- 500,000 a year, for a stepper motor that runs with its case at up to 100 °C.
- Job: close the rear, centre the rear bearing, and leave the plug socket open to one side.
- Datum: motor's rear face, z = 0, on the axis; the stator begins at z = 9, bore 26 H6, with a 0.05 mm air gap to guard.
- Bearing: 16 mm outside, z = 3.25 to 8.25, free to slide; a spring and shim fill 1 mm behind it. Load 23 N across from the belt, up to 70 N more from magnetic side pull, 15 N rearward.
- Winding ends and their insulator: 13.9 mm radius to an octagon 38.5 mm across flats, down to z = 1.75, over a 0.25 mm film; within 4.5 mm of each screw's axis they stop at z = 4.1.
- Terminal board: underside at z = 2.6, with soldered pin tails down to z = 2.1 along y = −21.2, which must not touch the cap; up to 20.4 mm wide from y = −15.7 to −18.9, then 15.2 mm wide out to y = −25; socket above it, 14.4 mm wide. A push on the plug must not bend the board.
- Four M3 × 32 pan-head screws, heads 5.6 × 2.4 mm, on a 31 mm square; tips at z = 34.8, heads below the rear face.
- Outside 42.3 mm square, except at the socket.

Centring comes first. A 26.008 mm spigot, 1.5 mm high, fits the stator bore, and the 16.006 mm pocket is bored in the same chucking. The pocket's floor lies at z = 2.25, which leaves the spring and shim their 1 mm.

The rest is die-cast A380, as the volume pays for a die that forms the room, the notch and the counterbores. A floor of 1.2 mm leaves depth for the wires.

On the socket's side the wall opens in a notch, and a ledge 16 mm wide runs out to 25 mm. Its rim is 2.5 mm high and lies 0.1 mm behind the board, so a pushed plug bears on metal before the board bends far.

Counterbores 2.8 mm deep set the screw tips and sink the 2.4 mm heads. They would break into the winding room, so low bosses close them. The 3.2 mm screw holes fit closely and square the cap to the stack.

The model, in build123d:

```python
"""Rear cap."""

import math
from build123d import *

HOLE_SQUARE = 31
SHEET, STATOR_SHEETS = 0.5, 46
STACK = STATOR_SHEETS * SHEET
BORE_D = 26
POLES = 8
POLE_ANGLE = 360 / POLES
CAP_W, CAP_CORNER_D, CAP_EDGE_R = 42.3, 54, 1  # at the parting line
CAP_CHAMFER = 0.3
FRONT_T, REAR_T = 8, 9
SHAFT_HOLE_D = 8.5
LEDGE_W, LEDGE_END, LEDGE_T, LEDGE_RIM = 16, 25, 2.5, 1.2  # the ledge backs the board against a push on the plug
DRAFT_OUT, DRAFT_IN, CAST_R, STOCK = 1, 2, 0.8, 0.3
LEAD_IN, UNDERCUT = 0.3, 0.2
CAVITY_FLAT = 19.55
REAR_FLOOR = 1.2
SPIGOT_D, SPIGOT_H = BORE_D + 0.008, 1.5
POCKET_D = 16.006
CAP_HOLE_D = 3.2  # ISO 273 fine: the tie screws square the rear cap to the stack
COUNTERBORE_D, COUNTERBORE_DEPTH, BOSS_D, BOSS_H = 6, 2.8, 8.4, 3.8
CORE_SHEETS = 17
CORE_L = CORE_SHEETS * SHEET
MAGNET_T = 1.5
ROTOR_L = 2 * CORE_L + MAGNET_T
SPACER_L = 3
BEARING_W = 5
WASHER_GAP = 0.5
SHIM_T = 0.5
SOCKET_ANGLE = 270
STACK_REAR = -FRONT_T - STACK
STACK_MIDDLE = -FRONT_T - STACK / 2
REAR_FACE = STACK_REAR - REAR_T
ROTOR_REAR = STACK_MIDDLE - ROTOR_L / 2
REAR_BEARING = ROTOR_REAR - SPACER_L - BEARING_W
REAR_POCKET = REAR_BEARING - WASHER_GAP - SHIM_T - REAR_FACE
SCREW_PLACES = [(x * HOLE_SQUARE / 2, y * HOLE_SQUARE / 2) for x, y in ((1, 1), (-1, 1), (-1, -1), (1, -1))]
ON_FLOOR = (Align.CENTER, Align.CENTER, Align.MIN)


def tan(angle):
    return math.tan(math.radians(angle))


def polar(r, angle):
    return r * math.cos(math.radians(angle)), r * math.sin(math.radians(angle))


def rounded(corners, closed):
    """Lines and tangent arcs through corners, each a point and a radius."""
    spans = []
    for k, (point, radius) in enumerate(corners):
        if not radius:
            spans.append((point, None, point))
            continue
        back, on = (corners[k - 1][0] - point).normalized(), (corners[(k + 1) % len(corners)][0] - point).normalized()
        half = math.radians(back.get_angle(on)) / 2
        reach = radius / math.tan(half)
        spans.append((point + back * reach, point + (back + on).normalized() * (radius / math.sin(half) - radius), point + on * reach))
    edges = []
    for k, (start, middle, end) in enumerate(spans):
        if middle is not None:
            edges.append(Edge.make_three_point_arc(start, middle, end))
        if closed or k < len(spans) - 1:
            edges.append(Edge.make_line(end, spans[(k + 1) % len(spans)][0]))
    return Wire(edges)


def outline(corners):
    """A face that looks up, within corners (x, y) or (x, y, radius)."""
    area = sum(a[0] * b[1] - b[0] * a[1] for a, b in zip(corners, corners[1:] + corners[:1]))
    return Face(rounded([(Vector(x, y), sum(radius)) for x, y, *radius in corners[::1 if area > 0 else -1]], closed=True))


def section(corners):
    """Half of a turned form, within corners (r, z) or (r, z, radius)."""
    return Plane.XZ * outline(corners)


def octagon(flat, radius=0):
    """Corners of an octagon with its flats behind the poles, from the socket round."""
    return [(*polar(flat / polar(1, POLE_ANGLE / 2)[0], SOCKET_ANGLE + (k + 0.5) * POLE_ANGLE), radius) for k in range(POLES)]


def with_tab(flat, width, end, radius):
    """The octagon with a tab on the socket's side."""
    right = [(width / 2, -end, radius), (width / 2, width / 2 - flat * math.sqrt(2), radius)]
    return right + octagon(flat, radius)[1:-1] + [(-x, y, r) for x, y, r in reversed(right)]


def cap_outline():
    with BuildSketch() as sketch:
        Rectangle(CAP_W, CAP_W)
        Circle(CAP_CORNER_D / 2, mode=Mode.INTERSECT)
        fillet(sketch.vertices(), CAP_EDGE_R)
    return sketch.sketch


def drafted_room(corners, mouth, floor):
    """A cored room from its mouth to its floor, with draft and a rounded foot."""
    with BuildPart() as room:
        extrude(Pos(0, 0, mouth) * outline(corners), abs(floor - mouth), dir=(0, 0, math.copysign(1, floor - mouth)), taper=DRAFT_IN)
        fillet(room.faces().sort_by(Axis.Z)[-1 if floor > mouth else 0].edges(), CAST_R)
    return room.part


def hub_section(d, top, floor):
    """A bearing hub that stands on the cavity's floor."""
    foot, under = d / 2 + abs(floor - top) * tan(DRAFT_IN), floor + math.copysign(0.5, floor - top)
    return section([(0, top), (d / 2, top), (foot, floor, CAST_R), (foot + 1, floor), (foot + 1, under), (0, under)])


REAR_PARTING = REAR_T + STOCK


def spigot_profile(seat, way):
    """A spigot that stands that way from the stack seat: from its face to its root, and out over the hub's shoulder."""
    r, top, root = SPIGOT_D / 2, seat + way * SPIGOT_H, seat - way * UNDERCUT
    return [(r - LEAD_IN, top), (r, top - way * LEAD_IN), (r, root), (r + 1, root), (r + 2, seat)]


def rear_skin():
    """The rear casting's outside, with the ledge's outline carried up to the parting line."""
    with BuildPart() as skin:
        extrude(Pos(0, 0, REAR_PARTING) * cap_outline(), REAR_PARTING, dir=(0, 0, -1), taper=DRAFT_OUT)
        grown = (REAR_PARTING - LEDGE_T) * tan(DRAFT_OUT)
        x, y = LEDGE_W / 2 + grown, LEDGE_END + grown
        extrude(Pos(0, 0, REAR_PARTING) * outline([(-x, 0), (-x, -y, CAP_EDGE_R), (x, -y, CAP_EDGE_R), (x, 0)]), REAR_PARTING, dir=(0, 0, -1), taper=DRAFT_OUT)
        chamfer(skin.faces().sort_by(Axis.Z)[0].edges(), CAP_CHAMFER)
        with Locations(*SCREW_PLACES):
            Cone(COUNTERBORE_D / 2 + COUNTERBORE_DEPTH * tan(2 * DRAFT_IN), COUNTERBORE_D / 2, COUNTERBORE_DEPTH, align=ON_FLOOR, mode=Mode.SUBTRACT)
        chamfer([wire.edge() for wire in skin.faces().sort_by(Axis.Z)[0].inner_wires()], CAP_CHAMFER)
        # A cast countersink, which the bored centre hole leaves as its chamfer
        Cone(SHAFT_HOLE_D / 2 + CAP_CHAMFER, SHAFT_HOLE_D / 2 - 2 * STOCK, CAP_CHAMFER + 2 * STOCK, align=ON_FLOOR, mode=Mode.SUBTRACT)
    return skin.part


def rear_casting():
    top, pocket, hole = REAR_PARTING + SPIGOT_H, POCKET_D / 2 - STOCK, SHAFT_HOLE_D / 2 - STOCK
    notch, grown = LEDGE_W / 2 + 0.3, (REAR_PARTING - LEDGE_T) * tan(DRAFT_IN)
    with BuildPart() as room:
        # Room for the end turns, open to the socket through a notch; bosses close the counterbores
        add(drafted_room(with_tab(CAVITY_FLAT, LEDGE_W - 2 * (LEDGE_RIM - grown), LEDGE_END - LEDGE_RIM + grown, 1.2), REAR_PARTING, REAR_FLOOR))
        extrude(Pos(0, 0, REAR_PARTING) * outline([(-notch, -BORE_D / 2), (-notch, -LEDGE_END - 2), (notch, -LEDGE_END - 2), (notch, -BORE_D / 2)]), REAR_PARTING - LEDGE_T, dir=(0, 0, -1), taper=DRAFT_IN)
        with Locations(*SCREW_PLACES):
            Cone(BOSS_D / 2, BOSS_D / 2 - 0.3, BOSS_H, align=ON_FLOOR, mode=Mode.SUBTRACT)
    with BuildPart() as casting:
        add(rear_skin())
        add(room.part, mode=Mode.SUBTRACT)
        revolve(hub_section(SPIGOT_D + 2 * STOCK, top, REAR_FLOOR), Axis.Z)
        revolve(section([(0, top), (pocket, top), (pocket - 0.35, REAR_POCKET + STOCK, CAST_R), (hole, REAR_POCKET + STOCK, CAST_R), (hole - 0.2, 0), (0, 0)]), Axis.Z, mode=Mode.SUBTRACT)
    return casting.part


def rear_bore_profile():
    r, top = POCKET_D / 2, REAR_T + SPIGOT_H
    return [(r + LEAD_IN, top), (r, top - LEAD_IN), (r, REAR_POCKET), (SHAFT_HOLE_D / 2, REAR_POCKET), (SHAFT_HOLE_D / 2, 0)]


out, above = CAP_CORNER_D / 2 + 1, REAR_PARTING + SPIGOT_H + 1
with BuildPart() as cap:
    add(rear_casting())
    revolve(section([(0, 0), (0, above), (out, above), (out, REAR_T), *spigot_profile(REAR_T, 1)[::-1], *rear_bore_profile()]), Axis.Z, mode=Mode.SUBTRACT)
    with Locations(*[(x, y, REAR_T) for x, y in SCREW_PLACES]):
        Hole(CAP_HOLE_D / 2, REAR_T)

result = cap.part
```
